This wheel takes the second reduction in a small servo. Heights are from its underside.

It is driven 50:11 by a brass pinion of module 0.3, profile shift +0.35, 9.2 mm away, whose teeth span −0.6 to 1.4. The awkward part is what stands on its own axis: a fixed plastic hood, 6.8 mm across up to 1.3, then a 3.8 mm boss up to 2.9. The wheel's own steel pinion begins at 3.0 with a stub 3.86 mm across its cut-down teeth and 1.1 long, which must turn with the wheel.

Beside it, a 7.2 mm pinion turns 9.2 mm away from 1.5 upward, and another wheel passes overhead at 4.7. Tooth force is 9 N at a stall. The housing is moulded, so centres vary slightly. 100,000 a year, greased.

The teeth have to run at the level of the hood while the pinion sits above it, so the wheel becomes a hat. A room 7.4 mm wide and 3 mm deep clears the hood by 0.3 mm all round. The crown above it is 1.1 mm thick and grips the pinion's stub.

The hat is 10.2 mm across. That leaves a 1.4 mm wall and 0.5 mm to the pinion beside it. At 4.1 mm high it passes 0.6 mm under the wheel overhead.

Brass turns cleanly and lets the steel stub bite: the bore is 3.8 mm, 0.06 mm under it. Rim, hat and bore are turned in one holding, so the teeth run true to the pinion, and the room is cut from the other end.

The toothed rim is 1.1 mm thick, enough for 9 N. Its 50 teeth are hobbed 0.04 mm thin to run freely on moulded centres.

CAD program (FreeCAD, mm):

```python
"""Gear 2 wheel. Hat-shaped, so that it covers the hood over the motor's pinion."""

import math
import FreeCAD as App
import Part
from FreeCAD import Vector

LEAD = 0.2
PRESSURE_ANGLE = 20
FAST_BACKLASH = 0.02
THINNING = 0.02  # more off the first three wheels, which run on moulded centres and grow as their pinions are pressed in
MODULE, TEETH, SHIFT, BACKLASH = 0.3, 50, -0.2, FAST_BACKLASH + THINNING
BREAK = 0.1
WHEEL_2_H = 1.1
WHEEL_2_BORE = 3.8
HAT_D, HAT_H = 10.2, 4.1
HAT_ROOM_D, HAT_ROOM_H = 7.4, 3
TIP_R = MODULE * (TEETH / 2 + SHIFT + 1)
ROOT_R = MODULE * (TEETH / 2 + SHIFT - 1.25)  # just outside the base circle
Z = Vector(0, 0, 1)


def socket(diameter, mouth, floor, lead=LEAD):
    """A round hole from mouth to floor along z, with a lead-in chamfer, to be cut away."""
    r, way = diameter / 2, math.copysign(1, floor - mouth)
    chamfer = Part.makeCone(r + lead, r, lead, Vector(0, 0, mouth), Z * way)
    hole = Part.makeCylinder(r, abs(floor - mouth) - lead, Vector(0, 0, mouth + way * lead), Z * way)
    return chamfer.fuse(hole)


def tooth_gaps(height):
    """The involute gaps of a spur gear that has a tooth on +x."""
    angle, pitch_r = math.radians(PRESSURE_ANGLE), MODULE * TEETH / 2
    base_r, outer = pitch_r * math.cos(angle), TIP_R + 0.05 * MODULE
    gap = MODULE * (math.pi / 2 - 2 * SHIFT * math.tan(angle)) + BACKLASH

    def flank(r, side):
        roll = math.acos(base_r / r)
        half = gap / (2 * pitch_r) + (math.tan(roll) - roll) - (math.tan(angle) - angle)
        return Vector(r * math.cos(half), side * r * math.sin(half), 0)

    middle = 0.6 * ROOT_R + 0.4 * outer
    point = Vector(outer + MODULE, 0, 0)
    outline = Part.Wire([
        Part.LineSegment(flank(ROOT_R, 1), flank(ROOT_R, -1)).toShape(),
        Part.Arc(flank(ROOT_R, -1), flank(middle, -1), flank(outer, -1)).toShape(),
        Part.LineSegment(flank(outer, -1), point).toShape(),
        Part.LineSegment(point, flank(outer, 1)).toShape(),
        Part.Arc(flank(outer, 1), flank(middle, 1), flank(ROOT_R, 1)).toShape(),
    ])
    one = Part.Face(outline).extrude(Z * height)
    return [one.rotated(Vector(), Z, (i + 0.5) * 360 / TEETH) for i in range(TEETH)]


disc = Part.makeCylinder(TIP_R, WHEEL_2_H)
disc.rotate(Vector(), Z, 180 / TEETH)  # puts the seam in a gap, not on a tooth
wheel = disc.fuse(Part.makeCylinder(HAT_D / 2, HAT_H)).removeSplitter()
wheel = wheel.makeChamfer(LEAD, [e for e in wheel.Edges if e.CenterOfMass.z > HAT_H - 0.001])
wheel = wheel.cut(socket(HAT_ROOM_D, 0, HAT_ROOM_H))
wheel = wheel.cut(socket(WHEEL_2_BORE, HAT_H, HAT_ROOM_H, BREAK))
wheel = wheel.cut(tooth_gaps(WHEEL_2_H))

result = wheel
Part.show(result)
```
